This is the outer wall under a paper form as it leaves a cutter, passes a feed nip and bends upward through two slitting knives; 300 a year. Datum is the nip's centre, X along the travel, Z up. The form's middle is level up to X 0, then follows a 69.4 mm radius about (0, 69.4). The wall's face keeps 1.5 mm from it as far as the knives. The next wall laps outside this one: its face starts at (44.9, 9.9) and rises at 55°.

Rollers 20 mm wide rise through the wall at X 0, 48 mm each side of centre. A sensor looks through at X −19, 60 mm to one side. The knives cut 27.7° into the bend, 107.5 mm each side, their lower halves reaching in to 96.5 mm. The 13 mm margins outside them must drop away. Collars on the knife shaft come within 3 mm of the form's middle. The cutter's disc ends at X −39. Side plates 294 mm apart have 1.5 mm slots at (−16, −2), level, and (42, 10.8), rising at 27.7°.

Thickness is settled first. The collars leave 3 − 1.5 = 1.5 mm behind the wall's face, so the sheet is 1 mm and clears them by 0.5 mm. Its play in the slots, (1.5 − 1) / 2 = 0.25 mm, can take half of that; 0.25 mm is left. Bare 304 stainless lets paper slide without a coating that could wear off.

The face runs level, curves at 70.9 mm radius for 27.7°, then goes straight for 13 mm past the knives, where the sheet ends about 1 mm inside the next wall. So large a bend is rolled. At the cutter's end a 9 mm lip turns down by 20° on the brake, to catch the form's leading edge; it stops 3.7 mm short of the disc.

At the far end two notches, from 95 to 129.5 mm off centre, start 10 mm ahead of the knives and run out through the edge. They give the lower knives room, and the trimmed margins fall through them. Two windows of 26 × 16 mm pass the rollers, and a smaller one serves the sensor.

Two tabs a side stand in the plates' slots, so the closing plates hold it without screws.

The part in CadQuery (millimetres):

```python
"""Slitter guide. The outer wall from the cutter to just past the knives; the margins drop through its two notches.

Drawn in the machine's coordinates: the nip's centre lies at (100, 221, 169), and the form travels toward -x.
"""

import math
import cadquery as cq

FRAME_T = 2
THIN_T = 1
MID, SPAN = 221, 294  # middle of the paper channel, and its width between the side plates
ROLLER_D = 20
ROLLER_W = 20
ROLLER_HALF = 48
ROLLER_R = ROLLER_D / 2
SHORT = 84  # shaft centres for belts of 240
TURN = SHORT * math.cos(math.radians(45))
ENTRY_Z, BEND_X = 169, 100
RISER_Z = ENTRY_Z + ROLLER_R + TURN
BEND_AT, BEND_R = (BEND_X, RISER_Z), TURN + ROLLER_R  # the first bend
SLIT_TURN = 27.7
CHANNEL = 3
GUIDE_PLAY = 0.2
KNIFE_HALF = 107.5
TIE_HOLES = (-122, -48, 48, 122)
SENSOR_OFFSET = 12
FACE, SHEET = CHANNEL / 2, CHANNEL / 2 + THIN_T / 2  # a guide's paper face and its middle, from the paper
SIDES = (-1, 1)


def polar(origin, distance, angle):
    return origin[0] + distance * math.cos(math.radians(angle)), origin[1] + distance * math.sin(math.radians(angle))


def heading(angle):
    """The direction at that angle in the side view."""
    return math.cos(math.radians(angle)), 0, math.sin(math.radians(angle))


SLIT_NORMAL = 270 - SLIT_TURN
SLIT_WAY = 180 - SLIT_TURN
SLITTER = polar(BEND_AT, BEND_R, SLIT_NORMAL)
EYE_Y = TIE_HOLES[2] + SENSOR_OFFSET  # from the middle
OUTER_R = BEND_R + FACE
SLIT_RUN = 13


def along_sheet(spot, angle):
    """A workplane at a spot (x, z) in mid-channel, its x along the sheet and its y across the machine."""
    return cq.Workplane(cq.Plane((spot[0], MID, spot[1]), heading(angle), heading(angle + 90)))


def tab(spot, angle, length):
    """A strip across the guide that ends in a tab on each side; their tips are chamfered, to find the slots."""
    profile = cq.Sketch().rect(length, SPAN + 2 * FRAME_T).vertices().chamfer(1)
    return along_sheet(spot, angle).placeSketch(profile).extrude(THIN_T / 2, both=True)


def openings(spot, angle, places, along, wide):
    """Windows through a guide at a spot (x, z), at those places from the middle."""
    return along_sheet(spot, angle).pushPoints([(0, y) for y in places]).rect(along, wide).extrude(7, both=True)


lead = (BEND_X + 27, ENTRY_Z - FACE)
lead_end = polar(lead, 9, -20)
lead_centre = (lead[0] - 2 * THIN_T * math.tan(math.radians(10)), lead[1] - 2 * THIN_T)
bend_end = polar(BEND_AT, OUTER_R, SLIT_NORMAL)
slit_end = polar(bend_end, SLIT_RUN, SLIT_WAY)

sheet = (
    cq.Workplane("XZ", origin=(0, MID, 0))
    # the paper face
    .moveTo(*lead_end)
    .lineTo(*polar(lead_centre, 2 * THIN_T, 70))
    .threePointArc(polar(lead_centre, 2 * THIN_T, 80), polar(lead_centre, 2 * THIN_T, 90))
    .lineTo(BEND_X, ENTRY_Z - FACE)
    .threePointArc(polar(BEND_AT, OUTER_R, 270 - SLIT_TURN / 2), bend_end)
    .lineTo(*slit_end)
    # and back along the outside
    .lineTo(*polar(slit_end, THIN_T, SLIT_NORMAL))
    .lineTo(*polar(BEND_AT, OUTER_R + THIN_T, SLIT_NORMAL))
    .threePointArc(polar(BEND_AT, OUTER_R + THIN_T, 270 - SLIT_TURN / 2), (BEND_X, ENTRY_Z - FACE - THIN_T))
    .lineTo(*polar(lead_centre, THIN_T, 90))
    .threePointArc(polar(lead_centre, THIN_T, 80), polar(lead_centre, THIN_T, 70))
    .lineTo(*polar(lead_end, THIN_T, -110))
    .close()
    .extrude(SPAN / 2 - GUIDE_PLAY, both=True)
)

slit_tab = polar(polar(bend_end, SLIT_RUN - 3, SLIT_WAY), THIN_T / 2, SLIT_NORMAL)
sheet = sheet.union(tab((BEND_X + 16, ENTRY_Z - SHEET), 0, 10)).union(tab(slit_tab, SLIT_WAY, 5))

roller_openings = openings((BEND_X, ENTRY_Z), 0, [s * ROLLER_HALF for s in SIDES], 16, ROLLER_W + 6)

# A sensor looks through both walls, so that only paper sends its light back.
eye_opening = openings((119, ENTRY_Z), 0, [EYE_Y], 7, 14)

# Windows from ahead of the knives to behind them, between two distances from the middle.
ahead, behind = 10, SLIT_RUN + 1
inner, outer = KNIFE_HALF - 12.5, KNIFE_HALF + 22
knife_openings = openings(
    polar(SLITTER, (behind - ahead) / 2, SLIT_WAY),
    SLIT_WAY,
    [s * (inner + outer) / 2 for s in SIDES],
    ahead + behind,
    outer - inner,
)

result = sheet.cut(roller_openings).cut(eye_opening).cut(knife_openings)
```
